The head of a robot needs a shell round its two cameras and their board, 60 times a year, light enough for a 2 N m tilt drive. From the tilt axis, the shell hangs on a camera bar 184 mm long, centred 52 mm ahead and 10 mm up and pitched 20 degrees down, by two screws 168 mm apart; a face plate closes the front, centred 72 mm ahead and 18 mm up and leaning back 27 degrees, with hooks that grip an edge 2.5 mm thick in an opening 200 mm wide and 104 mm high, two screws 84 mm apart and 62 mm above its centre, and its own chin, 186 mm wide. The shell nods 15 degrees up and 30 down round a neck 84 mm across that enters from behind and below.

Curved in every direction, with lugs inside and an opening at each end, this shell would need a costly mould, so I print it in PA12. Walls of 2.5 mm keep it light and suit the face plate's hooks.

It is 242 mm wide at its widest, which leaves room beside the 184 mm bar. The front wall keeps a flange beside and above the 200 by 104 mm opening for the hooks. The rear wall faces 48 degrees downward, so the neck can enter through a slot there, 88 mm wide for 2 mm of air on each side. The slot is long, because the neck travels along it as the head nods. The underside between the cheeks is cut away for the face plate's chin.

Two lugs meet the camera bar and two small bosses take the upper face screws. All have 2.3 mm holes, 10 mm deep, for 2.9 mm tapping screws. The outer rear edge is rounded by 11 mm, since people work next to it.

The part in FreeCAD (millimetres):

```python
"""Hood. In the face's frame."""

import math

import FreeCAD as App
import Part
from FreeCAD import Vector

COVER_WALL = 2.5
HOOD_ROWS = ((0, 118, -68, 76, 5, 3.6, 0), (20, 121, -78, 80, 5, 3.6, 0), (48, 120, -84, 78, 5, 3.6, 0), (116, 110, -80, 62, 5, 3.6, 0))
FACE_AT, FACE_LEAN, HOOD_BACK, HOOD_RAKE = (-72, 0, 18), 27, 84, 21
BROW_SCREWS = (42, 62)
HOOD_OPENING = (200, 104)
NECK_SLOT = (-20, 52)
NECK_R, CHIN = 42, 186
CAMERA_BAR = (184, 44, 4)
BAR_X = -46
BAR_Z = 27
CAMERA_PITCH = 20  # the camera bar and its cameras look down by so much


def place(at, turn=0):
    """A place, turned about y."""
    return App.Placement(Vector(*at), App.Rotation(Vector(0, 1, 0), turn))


def spline(points, first, last):
    """A cubic curve through points at even parameters, with its slopes at both ends."""
    n = len(points) - 1
    factors, rests = [0], [first]
    for i in range(1, n):
        factors.append(1 / (4 - factors[-1]))
        rests.append(((points[i + 1] - points[i - 1]) * 3 - rests[-1]) * factors[-1])
    slopes = [last]
    for factor, rest in zip(reversed(factors), reversed(rests)):
        slopes = [rest - slopes[0] * factor] + slopes
    poles = [points[0], points[0] + first * (1 / 3)]
    for i in range(1, n):
        poles.append((points[i] + slopes[i] * (1 / 3)) * 2 - points[i + 1] + slopes[i + 1] * (1 / 3))
    poles += [points[n] - last * (1 / 3), points[n]]
    curve = Part.BSplineCurve()
    curve.buildFromPolesMultsKnots(poles, [4] + [1] * (n - 1) + [4], [float(k) for k in range(n + 1)], False, 3)
    return curve.toShape()


def flank(x, half, keel, crown, below, above, widest, side=1):
    """One side of a row's section, from keel to crown."""
    fine, spans = [], 18
    for k in range(401):
        across, up = math.sin(k * math.pi / 400) * (0 < k < 400), -math.cos(k * math.pi / 400)
        power, reach = (2 / above, crown - widest) if up > 0 else (2 / below, keel - widest)
        fine.append(Vector(x, side * half * across ** power, widest + reach * abs(up) ** power))
    run = [0]
    for a, b in zip(fine, fine[1:]):
        run.append(run[-1] + (b - a).Length)
    points, i = [fine[0]], 0
    for k in range(1, spans):
        s = run[-1] * k / spans
        while run[i + 1] <= s:
            i += 1
        points.append(fine[i] + (fine[i + 1] - fine[i]) * ((s - run[i]) / (run[i + 1] - run[i])))
    points.append(fine[-1])
    way = Vector(0, side * run[-1] / spans, 0)
    return spline(points, way, way * -1)


def even(rows, count=18):
    """Rows at even steps, on curves that pass through the given ones and never overshoot them."""
    steps = [abs(b[0] - a[0]) for a, b in zip(rows, rows[1:])]
    rates = [[(v - u) / h for u, v in zip(a, b)] for a, b, h in zip(rows, rows[1:], steps)]
    slopes = [rates[0], *([2 * p * q / (p + q) if p * q > 0 else 0 for p, q in zip(a, b)] for a, b in zip(rates, rates[1:])), rates[-1]]
    out = []
    for i in range(count):
        s, k = i * sum(steps) / (count - 1), 0
        while k < len(steps) - 1 and s > steps[k]:
            s, k = s - steps[k], k + 1
        t, h = s / steps[k], steps[k]
        out.append([(1 + 2 * t) * (1 - t) ** 2 * a + t * (1 - t) ** 2 * h * p + t * t * (3 - 2 * t) * b + t * t * (t - 1) * h * q
                    for a, b, p, q in zip(rows[k], rows[k + 1], slopes[k], slopes[k + 1])])
    return out


def inset(rows, wall):
    """The rows of the room behind a wall."""
    out = []
    for k, (x, half, keel, crown, below, above, widest) in enumerate(rows):
        a, b = rows[max(k - 1, 0)], rows[min(k + 1, len(rows) - 1)]
        side, low, high = (wall * math.hypot(1, (b[i] - a[i]) / (b[0] - a[0])) for i in (1, 2, 3))
        fullness = [1 / (0.5 - math.log2((half * 2 ** (0.5 - 1 / n) - wall) / (half - wall))) for n in (below, above)]
        out.append((x, half - side, keel + low, crown - high, *fullness, widest))
    return out


def lofted(rows, wall=0):
    wires = [Part.Wire([flank(*row), flank(*row, side=-1)]) for row in inset(even(rows), wall)]
    return Part.makeLoft(wires, True, False, False, 8)


FACE_PLACE = place(FACE_AT, FACE_LEAN)
HOOD_BACK_PLACE = place((HOOD_BACK, 0, 0), HOOD_RAKE)
BAR_PLACE = FACE_PLACE.inverse() * place((0, 0, 0), -CAMERA_PITCH) * place((BAR_X, 0, BAR_Z))


def hood_body(wall=0):
    behind = Part.makeBox(200 + wall, 400, 400, Vector(-wall, -200, -200))
    body = lofted(HOOD_ROWS, wall).cut(behind.transformed(HOOD_BACK_PLACE.toMatrix()))
    back = max(body.Faces, key=lambda f: f.CenterOfMass.x)
    return body.makeFillet(11 - wall, back.Edges)


def chin():
    """The underside of the head, between the hood's cheeks."""
    top = -HOOD_OPENING[1] / 2 + 12
    return Part.makeBox(201, CHIN, top + 120, Vector(-1, -CHIN / 2, -120))


def opening():
    width, height = HOOD_OPENING
    box = Part.makeBox(COVER_WALL + 2, width, height, Vector(-1, -width / 2, -height / 2))
    return box.makeFillet(25, [e for e in box.Edges if e.BoundBox.XLength > 1])


def neck_slot():
    r, x = NECK_R + 2, -24
    high, low = -NECK_SLOT[0], -NECK_SLOT[1]
    a, b = Vector(x, -r, low), Vector(x, -r, high)
    c, d = Vector(x, r, high), Vector(x, r, low)
    wire = Part.Wire([
        Part.LineSegment(a, b).toShape(),
        Part.Arc(b, Vector(x, 0, high + r), c).toShape(),
        Part.LineSegment(c, d).toShape(),
        Part.Arc(d, Vector(x, 0, low - r), a).toShape(),
    ])
    return Part.Face(wire).extrude(Vector(25, 0, 0)).transformed(HOOD_BACK_PLACE.toMatrix())


def head_shell():
    room = hood_body(COVER_WALL)
    room = room.cut(Part.makeBox(COVER_WALL + 1, 400, 400, Vector(-1, -200, -200)))
    for y in (78, -130):
        post = Part.makeBox(10, 52, 16, Vector(0, y, -8))
        room = room.cut(post.transformed(BAR_PLACE.toMatrix()))
    for side in (1, -1):
        room = room.cut(Part.makeCylinder(4, 10, Vector(0, side * BROW_SCREWS[0], BROW_SCREWS[1]), Vector(1, 0, 0)))
    return hood_body().cut(room).cut(opening()).cut(neck_slot())


part = head_shell().cut(chin())

# screw holes through the posts of the camera bar and through the brow
for side in (1, -1):
    hole = Part.makeCylinder(2.3 / 2, 12, Vector(-1, side * (CAMERA_BAR[0] - 16) / 2, 0), Vector(1, 0, 0))
    part = part.cut(hole.transformed(BAR_PLACE.toMatrix()))
    part = part.cut(Part.makeCylinder(2.3 / 2, 12, Vector(-1, side * BROW_SCREWS[0], BROW_SCREWS[1]), Vector(1, 0, 0)))

result = part
Part.show(result)
```
